Takes the play out of a small plastic slider that drives a motor's encoder; 12,000 a year.

- The slider's tongue lies in a steel slot 4 mm wide, with 0.15 of play. The spring must hold it against one flank.
- It sits in a pocket in the tongue: a slit 12 long, 1 wide and 3 deep, with a 7.2 mm window in the middle of its outer side.
- From the slit's back wall to the slot's flank it is 1.95 mm.
- The encoder takes up to 14 N mm, and the tongue tips about a point 6.5 mm from its middle.
- The slider shifts a few hundredths each turn and should need no more than 1.5 N. Greased friction is about 0.15.
- The tongue is pushed endwise into the slot with the spring in place.
- Up to 98 °C, for the life of the motor.

To hold 14 N mm at 6.5 mm the spring needs at least 2.2 N, and friction on two flanks limits it to 5 N. I aim for 3.2 N, which holds 21 N mm and shifts with 1 N.

A shallow V does this in one piece. Its ends rest on the slit's back wall, caught behind the lips, and its rounded tip reaches through the window to the flank. It is 11.4 long and 2.8 wide, in 0.2 mm strip. Free, it is bent 7° further than it sits, about 0.35 mm at the tip. At 11 N/mm that would give 3.9 N, and the notch takes 18% off, which leaves about 3.2.

The notch, 1 mm deep in the leading edge at the tip, keeps a sharp corner from catching as the tongue enters the slot. Its floor is rounded to a radius of 0.5: the middle of a flat floor 1 mm wide would still stand 0.1 mm above the flank when its corners are in, and could catch on the slot's mouth. Bending there reaches about 760 MPa, which hard-rolled 301 stands. It is blanked and bent on a multi-slide, then tumbled.

The part in OpenSCAD (millimetres):

```openscad
/* Coupling spring. A leaf that holds a tongue against one flank of its slot with 3.2 N. The slider then shifts with 1 N, and passes 21 N mm
without backlash, where the encoder takes 14 at peak acceleration. The notch leads the leaf into the slot; its floor is round, so that no flat edge meets the slot's mouth.
The leaf is drawn as it sits in the slot, with the slit's back wall at y = 0; free, it is bent 7 degrees further. */

$fn = 96;
eps = 0.01;

SLOT_W = 4;
TONGUE_PLAY = 0.15;
SLIT_W = 1;
SLIT_LIP = 0.8;
LEAF_L = 11.4;
LEAF_W = 2.8;
LEAF_T = 0.2;
LEAF_R = 1;
LEAF_NOTCH = 1;
LEAF_NOTCH_R = 0.5;

function polar(r, angle) = [r * cos(angle), r * sin(angle)];

// Points of an arc, both ends included.
function arc(centre, r, from, to) =
    let (steps = ceil($fn * abs(to - from) / 360))
    [for (i = [0:steps]) centre + polar(r, from + (to - from) * i / steps)];

SLIT_FROM = SLOT_W / 2 - TONGUE_PLAY - SLIT_LIP - SLIT_W;
LEAF_RISE = SLOT_W / 2 - SLIT_FROM - LEAF_T + 0.05;  // to the tip of its V, which the bend rounds off
LEAF_ANGLE = atan(2 * LEAF_RISE / LEAF_L);
NOTCH_ANGLE = atan(1 / 2);
NOTCH_POINT = LEAF_NOTCH + LEAF_NOTCH_R * (1 / cos(NOTCH_ANGLE) - 1);  // the depth where the notch's sides, which slope 1 in 2, would meet under its round floor

end = LEAF_L / 2;
tip = [end, 0] + polar(LEAF_T, 90 - LEAF_ANGLE);
bend = [0, LEAF_RISE - LEAF_R / cos(LEAF_ANGLE)];  // centre of both bend radii

module leaf_profile() {
    polygon(concat(
        [[-end, 0]],
        arc(bend, LEAF_R, 90 + LEAF_ANGLE, 90 - LEAF_ANGLE),
        [[end, 0], tip],
        arc(bend, LEAF_R + LEAF_T, 90 - LEAF_ANGLE, 90 + LEAF_ANGLE),
        [[-tip[0], tip[1]]]
    ));
}

module notch_profile() {
    polygon(concat(
        [[-2 * (NOTCH_POINT + eps), LEAF_W + eps]],
        arc([0, LEAF_W - LEAF_NOTCH + LEAF_NOTCH_R], LEAF_NOTCH_R, 270 - NOTCH_ANGLE, 270 + NOTCH_ANGLE),
        [[2 * (NOTCH_POINT + eps), LEAF_W + eps]]
    ));
}

module leaf() {
    difference() {
        linear_extrude(LEAF_W) leaf_profile();
        rotate([90, 0, 0])
            linear_extrude(2 * SLOT_W, center = true) notch_profile();
    }
}

leaf();
```
